The front of a small toy cart is still open and needs closing, so that the battery box can't slide out in a bump. The side walls are 4 mm MDF, 22.5 mm high, centred 20 mm to either side of the middle, and run 3.5 mm past this piece. Each has a notch from its top edge down to half its height to receive it. The wheels behind stand out to 26.3 mm from the middle, with about 2.3 mm between them and this piece. When the toy walks into a wall it pushes with no more than about 1 N. A child fits it as the last wall, by hand and without glue, and may have to take it off again. We cut board by laser, 3,000 kits a year.

The notches in the side walls call for a halved joint: this board gets matching notches from below and drops over the sides. The sides then stop it both forward and backward, so neither a bump nor the battery box can push it off. Only an upward pull frees it, which is what a child needs to remove it.

It is a laser-cut plate of 4 mm MDF, 22.5 mm high like the sides, so its rim is level with theirs. Its notches are 11.25 mm deep, half the height. Light crush ribs narrow them by 0.2 mm, since they bear on the smooth faces of the sides, which vary less than cut edges. The mouths are chamfered to start easily.

At 52 mm wide it leaves 4 mm of board outside each notch and covers nearly the whole width of the wheels. The top corners are rounded to 3 mm.

CAD program (build123d, mm):

```python
"""Cart front."""

from build123d import *

T = 4  # slots follow the thickness of each batch of board
GRIP = 0.35  # two crush ribs narrow a slot by this; 0.15 is left when slot and tab are each 0.1 off
FACE_GRIP = 0.2  # ribs that bear on a face which the laser has not cut; 0.1 is left at worst
RIB_R = 2
LIGHT_RIB_R = 1
EASE, LEAD_IN = 0.1, 0.5  # clearance beside the ribs, and the chamfer of the notches' mouths
CORNER = 3
BED_W = 36
CART_H = 22.5
FRONT_W = 52
CART_SIDE_Y = (BED_W + T) / 2
UP = (Align.CENTER, Align.MIN)


def ribbed(width, length, grip=GRIP, rib_r=RIB_R, ease=EASE):
    """A slot for a tab of this width along X, with a crush rib on each flank."""
    with BuildSketch() as slot:
        Rectangle(width + ease, length)
        with GridLocations(width - grip + 2 * rib_r, 0, 2, 1):
            Circle(rib_r, mode=Mode.SUBTRACT)
    return slot.sketch


def halving(depth):
    """A ribbed slot for a board that crosses, from its chamfered mouth at Y = 0 upward."""
    with BuildSketch() as slot:
        with Locations((0, depth / 2)):
            add(ribbed(T, depth, FACE_GRIP, LIGHT_RIB_R))
        RegularPolygon(T / 2 + LEAD_IN, 4)
    return slot.sketch


with BuildPart() as front:
    with BuildSketch() as wall:
        Rectangle(FRONT_W, CART_H, align=UP)
        fillet(wall.vertices().group_by(Axis.Y)[-1], CORNER)
        with Locations((-CART_SIDE_Y, 0), (CART_SIDE_Y, 0)):  # for the sides
            add(halving(CART_H / 2), mode=Mode.SUBTRACT)
    extrude(amount=T / 2, both=True)

result = front.part
```
